- Carries one coin vibrator on the stretchy, rounded cloth of a glove, and passes its shaking to the hand.
- Datum: centre of the vibrator's underside, X along its leads.
- Vibrator: flat steel can, 8 mm across. A solder tab 2.6 mm wide reaches X = 6.2.
- A shrink sleeve covers tab and solder joints from X = 4.1 to 11. It narrows from 3.6 to 2.8 mm. Its wall under the tab reaches 0.3 mm below the vibrator's underside.
- Behind the sleeve, a bar tack of thread anchors the leads to the cloth.
- Load: 0.7 N at 235 Hz, square to the cloth. A snag on the leads must not reach the solder joints.
- Worn against a moving hand.
- 450 a year, nine to a glove.

The seat must bend with the cloth yet pass on a small, fast force. Rubber sheet 1 mm thick does both. With a modulus of about 5 MPa under the can's 50 mm², its stiffness is 5 x 50 / 1 = 250 N/mm, so 0.7 N squeezes it by only 0.003 mm.

A disc of 10.5 mm leaves a 1.25 mm rim round the can, which spreads the glue joint on the cloth. A tail 3 mm wide runs out to X = 9, 3.75 mm past the disc. The sleeve is glued to it, and the soft rubber gives way to the 0.3 mm of sleeve under the tab. The sleeve holds on about 15 mm² of rubber and the can on 50 mm², so the tail takes only 15 / 65, about a quarter, of a pull that gets this far; the rest goes through the tab. It is the bar tack behind the sleeve that takes a snag into the cloth before it reaches the solder joints.

The outline is flat and has no holes, so it is laser-cut from rubber sheet, many at a time, without a die.

The part in build123d (millimetres):

```python
"""Motor seat."""

from build123d import *

SEAT_D = 10.5
SEAT_THICK = 1
SEAT_TAIL = (9, 3)  # reach from the centre, and width; the sleeve is glued to it, so that it shares a pull on the leads with the tab

with BuildPart() as seat:
    with BuildSketch():
        Circle(SEAT_D / 2)
        Rectangle(*SEAT_TAIL, align=(Align.MIN, Align.CENTER))
    extrude(amount=-SEAT_THICK)

result = seat.part
```
